Load ports flush a wafer pod with nitrogen through two inlets in its floor. Design the fitting that joins nozzle, valve and filter at each inlet. Heights are from the pod's underside.

- Nozzle: presses up against a flat face at 1 mm, 16 mm across, and must seal there. It delivers 12.5 l/min; the whole purge path may cost 10 mbar.
- Socket in the pod's floor: its mouth is at 7.5 mm, with a bore of 19.1 mm that narrows to 18.85 mm at 22 mm. The rim round the mouth is 23.2 mm across.
- Contents: a valve seat, 15 mm across and 8 mm high, and above it a filter tube 15 mm across.
- Access: a 23.6 mm hole in the base plate, up to 5.5 mm high. Valve and filter are renewed yearly through it, with the plate in place.
- Exposure: nitrogen, traces of acid, deionised water at 70 °C.
- Need: 40,000 a year.

One soft part can seal on the nozzle, seal in the socket and grip what it holds. Fluororubber stands the acid traces and the 70 °C wash, and compression moulding suits this round shape.

The nose is 16 mm across with a 6 mm hole, which leaves the nozzle a flat ring 5 mm wide. At 12.5 l/min, or 208 cm³/s, gas passes that hole at 208/0.28 = 740 cm/s. Its dynamic pressure is only about 0.3 mbar.

A 23 mm collar takes the nozzle's push and rests on the rim of the socket. Above it, two ribs are squeezed by about 0.4 mm a side. They seal and hold, while the wall between them stays clear of the bore, so the fitting can still be pushed in by hand.

Inside, a 14.6 mm bore grips the 15 mm valve seat and the lowest 6 mm of the filter tube. The nose has 3.8 mm of free space round it in the base plate, so it can be gripped and pulled out from below.

CAD program (OpenSCAD, mm):

```openscad
// Purge grommet.

$fn = 96;

INLET_D = 23;
INLET_BORE = 19;
INLET_TOP = 22;
NOSE_D = 16;
NOSE_Z = 1;
COLLAR_TOP = 7.5;
SEAT_D = 15;
FIELD_TOP = 5.5;

// The outside of a grommet: a collar that seats on its socket's mouth, and two ribs that seal and hold in the bore.
function grommet_wall(d, bore, top) =
    let (r = bore / 2 - 0.7, rib = bore / 2 + 0.4)
    [
        [d / 2, FIELD_TOP],
        [d / 2, COLLAR_TOP],
        [r, COLLAR_TOP],
        for (z = [COLLAR_TOP + 3, top - 2])
            each [[r, z - 1], [rib, z - 0.3], [rib, z + 0.3], [r, z + 1]],
        [r, top]
    ];

// Seals on the port's nozzle and grips valve seat and filter tube; it is pulled out from below by its nose
module grommet() {
    top = INLET_TOP - 0.5;
    grip = SEAT_D / 2 - 0.2;

    rotate_extrude()
        polygon([
            [3, NOSE_Z],
            [NOSE_D / 2, NOSE_Z],
            [NOSE_D / 2, FIELD_TOP],
            each grommet_wall(INLET_D, INLET_BORE, top),
            [grip, top],
            [grip, COLLAR_TOP],
            [5.5, COLLAR_TOP],
            [3, NOSE_Z + 3]
        ]);
}

grommet();
```
